This cover closes a welding robot's oil-filled swing gearbox from below. Datum: swing axis and joint face, seen from above.

The frame's rim follows three circles joined by tangents: radius 143 on the axis, 104 round a pinion shaft 120 mm away, 70 round a motor 150 mm out, 34.5 degrees clockwise of that shaft.

The cover holds the swing bearing's 125 mm cup, from 20 above to 3 below the face, over a 90 x 110 x 8 seal. The pinion's bearing sits in a 48 mm adjusting bush, down to 3 below; its 32 mm stub takes a 42 mm dial, 4 thick, let into the underside, and the two clamp 6 mm of the cover between them.

At both ends of travel the cover strikes a 22 mm sleeved pin at radius 108, topping out 15 below the face; the pin then stands 161 or 180 degrees anticlockwise of the pinion shaft. Allow an estimated 28 kN sideways. At mid-travel a 6 mm zeroing pin goes through the cover into the base, at radius 154 and 170.5 degrees anticlockwise of that shaft. The base leaves 33 mm; 24 at radius 0–64 and 145–163. 1,000 a year.

The stop decides the material. I cast a lug under the cover, 47 mm along the radius and 14 thick, reaching 28 mm below the joint face. If the pin bears near the lug's lower edge, 13 mm from its root, the stress is 28,000 × 13 / 1,535 = 237 MPa. Grey iron could crack there, so the cover is ductile iron; the crash itself is still to be tested.

The floor is 8 mm thick, and a pad inside makes it 12 over the lug. Round bosses rise into the gearbox to give the bearing cup and the bush their depth of seat.

Sand casting suits 1,000 a year and gives lug, pad and bosses in one piece. Joint face and bearing seats are then machined in one set-up, so they stay true to each other. A groove 3 wide and 1.5 deep round the joint takes an O-ring. Nine M8 screws hold the cover, and two 6 mm reamed holes place it. A third takes the zeroing pin. Three M6 threads through the floor hold the casting on the mill, and are then shut with sealed set screws; an M12 plug shuts the drain.

The model, in CadQuery:

```python
"""Swing cover. The swing axis is z, upward, with the joint face at z = 88; x points to the pinion shaft."""

import math
import cadquery as cq

CENTRE = [(0, 0)]
STOCK = 3                     # machining allowance on castings
DRAFT = 1.5
LEAD_IN = 0.5                 # chamfer at the mouth of each seat
PITCH = {3: 0.5, 4: 0.7, 5: 0.8, 6: 1, 8: 1.25, 10: 1.5, 12: 1.5, 16: 2}      # M12 is the oil plugs' fine thread
CLEAR = {3: 3.4, 4: 4.5, 5: 5.5, 6: 6.6, 8: 9, 10: 11, 12: 13, 16: 18}
SHIM = 0.5                    # nominal; picked at assembly to preload each pair of tapered bearings
GLAND_WIDE = 3
GLAND_DEEP = 1.5


def polar(radius, angle, about=(0, 0)):
    return about[0] + radius * math.cos(math.radians(angle)), about[1] + radius * math.sin(math.radians(angle))


def grid(x, y, about=(0, 0)):
    return [(about[0] + i * x, about[1] + j * y) for i, j in ((1, 1), (-1, 1), (-1, -1), (1, -1))]


def discs(spots, radius):
    """An outline is the band round some discs (x, y, radius)."""
    return [(x, y, radius) for x, y in spots]


def oblong(x0, x1, y0, y1, radius):
    return discs(grid((x1 - x0) / 2 - radius, (y1 - y0) / 2 - radius, ((x0 + x1) / 2, (y0 + y1) / 2)), radius)


def grown(outline, by):
    return [(x, y, r + by) for x, y, r in outline]


def bearing_of(a, b):
    return math.degrees(math.atan2(b[1] - a[1], b[0] - a[0]))


def corner_angle(a, b, opposite):
    return math.degrees(math.acos((a * a + b * b - opposite * opposite) / (2 * a * b)))


def centres(module, a, b):
    return module * (a + b) / 2


OUTPUT_TEETH, SHAFT_TEETH = 108, 12      # module 2
MIDDLE_TEETH, MOTOR_TEETH = 158, 12      # module 1
MAIN_BUSH = dict(d=48, stub=32, floor=6, seat=12, dial=42, dial_t=4)
BUSH_THROW = 0.1
ZERO_PIN = 6
MIDDLE = (centres(2, OUTPUT_TEETH, SHAFT_TEETH), 0)
FIRST_STAGE = centres(1, MIDDLE_TEETH, MOTOR_TEETH)
SWING_MOTOR_R, SWING_MOTOR_BEARING = 150, 155      # the motor's radius, and its angle anticlockwise from the robot's front
SWING_ANGLE = -corner_angle(MIDDLE[0], SWING_MOTOR_R, FIRST_STAGE)
SWING_MOTOR = polar(SWING_MOTOR_R, SWING_ANGLE)
SWING_TURN = SWING_MOTOR_BEARING - SWING_ANGLE
SEAL_AT = 76
SWING_SPLIT = 88
MIDDLE_END = 91
BUSH_FLOOR = MIDDLE_END - MAIN_BUSH["floor"]
DIAL_SEAT = MIDDLE_END - MAIN_BUSH["seat"]
MIDDLE_SEAT = [(MIDDLE[0], -BUSH_THROW)]
DIAL_INDEX = [(MIDDLE[0] + 24.5, 0)]
BASE_CUP = 125
BASE_SEAL = 110
BASE_BEARING_AT = 85
SWING_CASE = [(0, 0, 143), (*MIDDLE, 104), (*SWING_MOTOR, 70)]
SWING_ROOM = [(0, 0, 122), (*MIDDLE, 85), (*SWING_MOTOR, 40)]
SWING_SEAL = grown(SWING_ROOM, 2.8)
SWING_MOUTH = grown(SWING_SEAL, -5.5)
SWING_SCREWS = [*(polar(133, a) for a in range(75, 256, 45)), polar(95, 60, MIDDLE), polar(95, 0, MIDDLE), polar(57, -50, SWING_MOTOR), (65, -138)]
SWING_DOWELS = [polar(133, 188), polar(95, 30, MIDDLE)]
SWING_DRAIN = [(165, 25)]
SWING_LUG_T = 14
SWING_ZERO = [(154, 0)]
COVER_HOLES = [polar(95, 100), polar(95, 215), (175, -10)]


def band(outline, z):
    """The wire round an outline's discs: arcs and their common tangents."""
    def reach(disc, a):
        return disc[0] * math.cos(a) + disc[1] * math.sin(a) + disc[2]
    plane = cq.Workplane("XY", origin=(0, 0, z))
    round_trip = [max(outline, key=lambda disc: reach(disc, math.radians(a / 2 + 0.1))) for a in range(720)]
    used = [disc for disc, before in zip(round_trip, round_trip[-1:] + round_trip) if disc != before]
    if not used:
        x, y, r = round_trip[0]
        return plane.moveTo(x, y).circle(r).val()
    pairs = list(zip(used, used[1:] + used[:1]))
    normals = [bearing_of(a, b) - math.degrees(math.acos((a[2] - b[2]) / math.dist(a[:2], b[:2]))) for a, b in pairs]
    path = plane.moveTo(*polar(used[0][2], normals[-1], used[0]))
    for (a, b), start, end in zip(pairs, normals[-1:] + normals, normals):
        middle = start + (end - start) % 360 / 2
        path = path.threePointArc(polar(a[2], middle, a), polar(a[2], end, a)).lineTo(*polar(b[2], end, b))
    return path.close().val()


def prism(outline, z0, z1):
    return cq.Workplane("XY").add(band(outline, z0)).toPending().extrude(z1 - z0)


def strip(outline, width, z0, z1):
    """A strip of some width inside the outline."""
    return prism(outline, z0, z1).cut(prism(grown(outline, -width), z0, z1))


def boss(outline, z0, z1, edge=0, draft=DRAFT):
    """A cast boss or hollow: the outline at z0, drawn in toward z1; its last rim rounded to edge."""
    end = grown(outline, -abs(z1 - z0) * math.tan(math.radians(draft)))
    body = cq.Workplane("XY").add(band(outline, z0)).add(band(end, z1)).toPending().loft(ruled=True)
    if edge:
        body = body.faces(">Z" if z1 > z0 else "<Z").edges().fillet(edge)
    return body


def spun(spots, wall, z0, z1, pointed=True):
    """A half section of (radius, depth) points, revolved at each spot."""
    way = math.copysign(1, z1 - z0)
    point = wall[-1][0] * math.tan(math.radians(20)) if pointed else 0
    section = [(r, z0 + way * z) for r, z in [(0, 0), *wall, (0, wall[-1][1] + point)]]
    tool = cq.Workplane("XZ").polyline(section).close().revolve(360, (0, 0), (0, 1)).val()
    return cq.Workplane("XY").pushPoints(spots).eachpoint(lambda at: tool.moved(at))


def drilled(spots, d, z0, z1):
    return spun(spots, [(d / 2, 0), (d / 2, abs(z1 - z0))], z0, z1)


def reamed(spots, d, z0, z1):
    r, depth = d / 2, abs(z1 - z0)
    return spun(spots, [(r, 0), (r, depth), (r - 0.1, depth), (r - 0.1, depth + 1)], z0, z1)


def tapped(spots, d, z0, z1):
    r, depth = d / 2, abs(z1 - z0)
    core = r - PITCH[d] / 2
    return spun(spots, [(r, 0), (r, depth), (core, depth), (core, depth + 2 * PITCH[d])], z0, z1)


def recess(spots, d, z0, z1):
    return spun(spots, [(d / 2, 0), (d / 2, abs(z1 - z0))], z0, z1, pointed=False)


def seat(spots, d, z0, z1):
    r = d / 2
    return spun(spots, [(r + LEAD_IN, 0), (r, LEAD_IN), (r, abs(z1 - z0))], z0, z1, pointed=False)


def housed(spots, d, z0, z1):
    """A bearing's seat in its housing, at the middle of N7."""
    return seat(spots, d - (0.015 if d < 50 else 0.03), z0, z1)


def gland(line, z):
    """The groove along a line for an O-ring of 2 mm cord: 25% squeeze, 70% full."""
    return strip(grown(line, GLAND_WIDE / 2), GLAND_WIDE, z, z - GLAND_DEEP)


def to_front(body):
    return body.rotate((0, 0, 0), (0, 0, 1), -SWING_TURN)


ZERO_EAR = [(*polar(SWING_ZERO[0][0], -SWING_TURN), 8), (*polar(132, -SWING_TURN), 9)]

# the casting
blank = (
    boss(SWING_CASE, SWING_SPLIT + STOCK, SEAL_AT - 1, 4)
    .cut(boss(grown(SWING_MOUTH, -STOCK), SWING_SPLIT + STOCK, 83, 3))
    .union(boss(discs(CENTRE, BASE_CUP / 2 + 11), 82, 106, draft=4))
    .union(boss(discs([MIDDLE], 32), 82, 106, draft=4))
    .union(boss(discs(SWING_DRAIN, 11), SEAL_AT, SEAL_AT - 4))
    # the stop lug, and the pad that backs the floor over it
    .union(to_front(boss(oblong(76, 123, -SWING_LUG_T / 2, SWING_LUG_T / 2, 4), SEAL_AT, 60, 2)))
    .union(to_front(boss(oblong(62, 118, -20, 20, 6), 82, SWING_SPLIT - 1)))
    .union(boss(ZERO_EAR, SWING_SPLIT + STOCK, SEAL_AT, 2))
)
for at in (polar(128, 55), polar(128, 233), (200, -25)):      # feet on the mill
    blank = blank.union(boss(discs([at], 7), SEAL_AT, 60))
blank = blank.cut(boss(discs(CENTRE, BASE_SEAL / 2 - STOCK), 107, 70))

# machined from the inside
part = (
    blank
    .cut(strip(grown(SWING_CASE, 2), 40, SWING_SPLIT + STOCK + 1, SWING_SPLIT))
    .cut(gland(SWING_SEAL, SWING_SPLIT))
    .cut(housed(CENTRE, BASE_CUP, 106, BASE_BEARING_AT - SHIM))
    .cut(seat(CENTRE, BASE_SEAL, BASE_BEARING_AT - SHIM, SEAL_AT - 2))
    # the seat of the eccentric bush, and the way for its stub
    .cut(seat(MIDDLE_SEAT, MAIN_BUSH["d"], 106, BUSH_FLOOR))
    .cut(seat(MIDDLE_SEAT, MAIN_BUSH["stub"], BUSH_FLOOR, DIAL_SEAT - MAIN_BUSH["dial_t"] - 0.3))
    .cut(prism(grown(ZERO_EAR, 2), SWING_SPLIT + STOCK + 1, SWING_SPLIT))
    .cut(reamed([ZERO_EAR[0][:2]], ZERO_PIN, SWING_SPLIT, SEAL_AT - 2))
    .cut(drilled(SWING_SCREWS, CLEAR[8], SWING_SPLIT, SEAL_AT - 2))
    .cut(reamed(SWING_DOWELS, 6, SWING_SPLIT, SEAL_AT - 2))
)

# machined from the outside
result = (
    part
    .cut(recess(SWING_SCREWS, 16, SEAL_AT - 2, SEAL_AT))
    .cut(recess(MIDDLE_SEAT, MAIN_BUSH["dial"] + 1, SEAL_AT - 2, DIAL_SEAT))
    .cut(drilled(DIAL_INDEX, 3, SEAL_AT - 1, SEAL_AT))
    .cut(tapped(COVER_HOLES, 6, SEAL_AT - 1, 85))
    .cut(tapped(SWING_DRAIN, 12, SEAL_AT - 4, 86))
)
```
